Hold a small loudspeaker against the inside of a robot's front shell, evenly enough that its foam ring seals and nothing buzzes.

Take the speaker's axis and the back of its rim as datum. The rim is 36 mm across. Behind it the basket is 30.6 mm wide and tapers; it has vents and solder tags that must stay open. In front of the rim lies a foam ring, 1.5 mm thick, to be squeezed to 1 mm.

The shell offers two bosses, 4.6 mm across, 24 mm to either side of the axis. Their tips are level with the back of the rim once the foam is squeezed. Each has a pilot hole for a 2.2 mm screw with a 4.2 mm head.

The load is the foam's push and the 9 g speaker's own weight. 20,000 pieces a year, indoors.

Since the boss tips and the squeezed rim lie in one plane, a flat plate does the job. The screws stop when the plate meets the bosses, and the foam is then at 1 mm whatever the torque.

The plate is a ring, 39 mm outside and 31.2 mm inside. It covers 2.4 mm of the rim all round and clears the basket by 0.3 mm, so vents and tags stay open. Two lugs, 7 mm wide, run out to the bosses, with 2.4 mm holes for the screws. The lugs are wider than the 4.2 mm heads.

At 2 mm thick the ring is stiff enough for soft foam. It is moulded in ABS. With one thickness throughout and no undercuts, the mould can be as plain as the part.

The model, in CadQuery:

```python
"""Speaker clamp."""

import cadquery as cq

SPEAKER_SCREW_X = 24
SPEAKER_D = 36
CLAMP_T, SPEAKER_CLAMP_D = 2, 39
SMALL_HOLE = 2.4

clamp = (
    cq.Workplane("XY")
    .circle(SPEAKER_CLAMP_D / 2)
    .extrude(CLAMP_T)
    .union(cq.Workplane("XY").slot2D(2 * SPEAKER_SCREW_X + 7, 7).extrude(CLAMP_T))
    .cut(cq.Workplane("XY").circle(SPEAKER_D / 2 - 2.4).extrude(CLAMP_T))
    .cut(
        cq.Workplane("XY")
        .pushPoints([(-SPEAKER_SCREW_X, 0), (SPEAKER_SCREW_X, 0)])
        .circle(SMALL_HOLE / 2)
        .extrude(CLAMP_T)
    )
)

result = clamp
```
